- Job: closes the top of a small robot's tower, ties its front and rear posts together, carries the on-off switch, and looks like a hat from the front.
- Datum: midway between the posts, with y to the rear.
- Posts: 11 mm wide in x, 3 mm thick, centred at y = ±12.9 mm. They pass up through this part. Ledges on them, 1 mm wide each side, meet its underside.
- Switch: a snap-in rocker, centred on the datum, long side in x. It needs a panel opening of 13.5 by 8.5 mm; its bezel is 15 by 10.5 mm, and its clips catch 3 mm below the panel's top face.
- Load: 15 N on the switch; 50 N down anywhere on the part.
- It must stay on in use, yet lift off by hand to reach the wiring.
- 200 a year, indoors.

The switch's clips fix the thickness at 3 mm, so this is one flat piece of 3 mm MDF, cut by laser.

The posts pass through two slots of 11.2 by 3.2 mm. Nibs at the slots' ends pinch each post by 0.3 mm across its width. That holds the hat by friction alone, and it pulls off again.

In front the outline is an oval brim 38 mm wide, which gives the hat its look. Behind, it runs into a square tail 30 mm wide. This leaves 7 mm of wood in front of the front slot and 5 mm behind the rear one.

Pressed in the middle with 50 N, the hat bends between the posts: 322 N mm on the 21.7 mm beside the switch window is 10 MPa, under half of what MDF bears. Pressed at the front brim, it levers up at the rear post with 17 N; pressed at a side, it rocks on the ledges. The pinch may not hold either, so both need a test.

The part in CadQuery (millimetres):

```python
"""Hat."""

import math
import cadquery as cq

SHEET = 3
PLAY = 0.2  # of every slot and socket round what enters it
NIB_R, CRUSH = 1, 0.15  # nibs stand this far into each side of a tongue: 0.3 of grip, 0.1 with both parts 0.1 off size
NIB_BACK = NIB_R - CRUSH
BOX_DEPTH = 22.4
POCKET_DEPTH = BOX_DEPTH + 2 * PLAY
STEM_WIDTH = 11
STEM_AT = POCKET_DEPTH / 2 + SHEET / 2
BRIM_WIDTH, BRIM_DEPTH, BRIM_END, BRIM_AT = 38, 31, 13.5, -6
TAIL_WIDTH, TAIL_END = 30, 19.5
WINDOW_LENGTH, WINDOW_WIDTH = 13.5, 8.5


def polar(radius, degrees):
    return radius * math.cos(math.radians(degrees)), radius * math.sin(math.radians(degrees))


def oval(length, width, end_radius):
    """A four-centre oval: two end arcs and two flank arcs, all tangent."""
    a, b = length / 2, width / 2
    end_centre = a - end_radius
    flank_radius = (end_centre**2 + b**2 - end_radius**2) / (2 * (b - end_radius))
    x, y = polar(end_radius, math.degrees(math.atan2(flank_radius - b, end_centre)))
    x += end_centre
    return (
        cq.Workplane("XY")
        .moveTo(x, -y)
        .threePointArc((a, 0), (x, y))
        .threePointArc((0, b), (-x, y))
        .threePointArc((-a, 0), (-x, -y))
        .threePointArc((0, -b), (x, -y))
        .close()
        .extrude(SHEET)
    )


def nibbed_slot(gripped, across):
    """An opening with play round a tongue, which pairs of crush nibs grip along x."""
    nibs = (
        cq.Workplane("XY")
        .pushPoints([(s * (gripped / 2 + NIB_BACK), 0) for s in (-1, 1)])
        .circle(NIB_R)
        .extrude(SHEET)
    )
    return cq.Workplane("XY").rect(gripped + PLAY, across + PLAY).extrude(SHEET).cut(nibs)


brim, stem_slot = oval(BRIM_WIDTH, BRIM_DEPTH, BRIM_END), nibbed_slot(STEM_WIDTH, SHEET)
tail = cq.Workplane("XY", origin=(0, BRIM_AT, 0)).box(
    TAIL_WIDTH, TAIL_END - BRIM_AT, SHEET, centered=(True, False, False)
)
# Panel cut-out of a KCD11 rocker switch
window = cq.Workplane("XY").rect(WINDOW_LENGTH, WINDOW_WIDTH).extrude(SHEET)

hat = (
    brim.translate((0, BRIM_AT, 0))
    .union(tail)
    .cut(stem_slot.translate((0, -STEM_AT, 0)))
    .cut(stem_slot.translate((0, STEM_AT, 0)))
    .cut(window)
)

result = hat
```
